A drone's carbon propeller pulls upward off its motor with up to 74 N at 5,500 rpm, and its screw heads must not dig into the carbon. The propeller's hub is 32 mm across with a flat top; from the rotor's axis, four M3 screws with 5.7 mm heads stand on a 20 mm circle, and the motor's centring pin, just under 10 mm in diameter, sticks out 1.5 mm above the hub. Six rotors a craft make 1,800 pieces a year, out in the spray.

The screws alone would press on the carbon with four small rings, 66 mm² in all. One disc under all four heads touches the hub over about 500 mm², though the force doesn't reach all of that evenly. Spreading at about 30° through 2 mm of metal, each head presses on a ring 8 mm across: some 165 mm² in all, two and a half times what the bare heads give.

It is cut by laser from 2 mm 5052 sheet, tumbled to take off the burrs and anodised. No tool is needed, and being round with evenly spaced holes it doesn't upset the rotor's balance.

The thickness of 2 mm covers the centring pin's 1.5 mm, so the pin stays below the disc's top. The middle hole is 10.3 mm, which clears the pin: centring is the propeller's task, and a second tight fit would fight it. At 28 mm across, the disc reaches past the screw heads by over 1 mm and stays within the hub's flat. The screw holes are 3.4 mm.

CAD program (OpenSCAD, mm):

```openscad
// Prop washer.

$fn = 96;

CLEAR_3 = 3.4;
PILOT_D = 10;
PROP_CIRCLE = 20;
PROP_WASHER_D = 28;
PROP_WASHER_T = 2;

linear_extrude(PROP_WASHER_T)
    difference() {
        circle(d = PROP_WASHER_D);
        circle(r = PILOT_D / 2 + 0.15);
        for (a = [45 : 90 : 315])
            rotate(a)
                translate([PROP_CIRCLE / 2, 0])
                    circle(d = CLEAR_3);
    }
```
